A benchtop gas grill slides on shafts carried by posts on a welded base frame. This part is the cross member between the frame's two rails, one at the front and one at the rear.

- Rails: parallel 30 mm square tubes with 1.5 mm wall, their facing sides 350 mm apart.
- Measured from the left rail's face, two 30 mm square posts stand on top of it at 94 and 336 mm.
- At the front, two flat tray runners join its underside at 65 and 325 mm. They and the posts need faces level with the rails.
- Load: 145 N from the grill, shared by the two posts.
- Hot fat and washing water reach it daily.
- 300 a year.

The member has to meet the rails flush above and below, so its height is already 30 mm. I use the same 30 mm square tube with 1.5 mm wall, in 304 stainless for fat and washing water. Equal walls also make an easy weld.

Strength does not decide the section. With 73 N on each post, the moment under the left one is about 5.3 N m. The tube's section modulus is about 1,500 mm³, which gives 3.5 MPa. A flat bar could carry that too, but would not offer level seats for posts above and runners below.

Each piece is sawn square to 350 mm and butts between the rails, whose sides close its ends. It has no holes: posts and runners are welded on, so there is no way in for fat.

The model, in FreeCAD:

```python
"""Bay tie."""

import FreeCAD as App
import Part
from FreeCAD import Vector

CAB_X = -455
CAB_W = 240
TUBE, TUBE_WALL = 30, 1.5
BAY_X1 = 165
BAY_L = BAY_X1 - TUBE - CAB_X - CAB_W


def square_bar(size, r, start, end):
    """A square bar along X, centred on the axis, with its long edges rounded."""
    bar = Part.makeBox(end - start, size, size, Vector(start, -size / 2, -size / 2))
    long_edges = [e for e in bar.Edges if abs(e.Vertexes[0].X - e.Vertexes[1].X) > 0.001]
    return bar.makeFillet(r, long_edges)


def square_tube(size, wall, start, end):
    outer = square_bar(size, 2 * wall if wall < 2.2 else 4, start, end)
    inner = square_bar(size - 2 * wall, wall if wall < 2.2 else 4 - wall, start, end)
    return outer.cut(inner)


tie = square_tube(TUBE, TUBE_WALL, 0, BAY_L)

result = tie
Part.show(result)
```
